Under a diffusion pump's boiler floor at 240 C, this piece carries soft insulation, 3 mm thick below the floor and as a ring round the barrel, and shuts it off from the mains wires beneath. With the pump's axis as datum, it is screwed to two M3 bosses at 15.5 mm radius that end 3 mm below the floor; on the line square to them two 6.4 mm posts pass through, also at 15.5 mm, and on the axis a 12.7 mm heater must stay within reach of pliers. A flat bridge 22 mm wide, with a 10 mm hole on the axis, lies against the underside of this piece on the same two screws; it holds the heater up, and comes off before the heater is drawn. A shield of 74.4 mm inside diameter surrounds it, broken on one post's side by a 35 mm wide window box that comes in to 27.6 mm. A cord grip 9 mm wide, in line with one boss, reaches in to 33.7 mm, and a grommet 35 degrees from it, away from the box, to 36 mm. Make 1,000 a year without press dies.

A flat disc does the whole job, laser cut from 0.8 mm stainless 304, which takes the heat and needs no bends.

At 74 mm across it nearly fills the shield, with 0.2 mm a side, so little fibre can fall past it. On the window side it is cut back to a 27.3 mm radius over a width of 35.6 mm, which clears the box by 0.3 mm. Two notches in the rim, 11 and 6 mm wide, clear the cord grip and the grommet.

The 18 mm centre hole leaves 2.6 mm round the heater for the tips of pliers. In use the heater's bridge covers this gap, with 2 mm of overlap a side, and keeps the fibre off the wires. Two 7.4 mm holes pass the posts with 0.5 mm to spare, and the web between them and the centre hole is 2.8 mm. Two 3.4 mm holes take the M3 screws.

CAD program (CadQuery, mm):

```python
"""Felt tray."""

import cadquery as cq

BARREL_R = 27.5
COLLAR_R = 38
CLEARANCE = {3: 3.4, 4: 4.5}
SHEET = 0.8
COVER_W = 35
COVER_ARC_R = BARREL_R + 0.1
STUD_R = 3.2
STUD_CIRCLE = 15.5
TRAY_R = 37
TRAY_HOLE_R = 9
CORD_ANGLE = 90
CORD_HOLE = 11
GROMMET_ANGLE = 55
GROMMET_BORE = 6


def notched_disc(radius):
    """A plate in the shield, clear of cord grip and grommet."""
    disc = cq.Workplane("XY").circle(radius).extrude(SHEET)
    for angle, deep, wide in ((CORD_ANGLE, 4.6, CORD_HOLE), (GROMMET_ANGLE, 2.5, GROMMET_BORE)):
        notch = (
            cq.Workplane("XY")
            .polarArray(COLLAR_R, angle, 360, 1)
            .rect(2 * deep, wide)
            .extrude(SHEET)
        )
        disc = disc.cut(notch)
    return disc


cover = (
    cq.Workplane("XY")
    .center(-COLLAR_R / 2, 0)
    .rect(COLLAR_R, COVER_W + 0.6)
    .extrude(SHEET)
)
middle = cq.Workplane("XY").circle(COVER_ARC_R - 0.3).extrude(SHEET)

part = notched_disc(TRAY_R).cut(cover).union(middle)
part = (
    part.faces(">Z")
    .workplane(origin=(0, 0, 0))
    .hole(2 * TRAY_HOLE_R)  # pliers reach the heater's cold end
)
for angle, r in ((0, STUD_R + 0.5), (90, CLEARANCE[3] / 2)):
    part = (
        part.faces(">Z")
        .workplane(origin=(0, 0, 0))
        .polarArray(STUD_CIRCLE, angle, 360, 2)
        .hole(2 * r)
    )

result = part
```
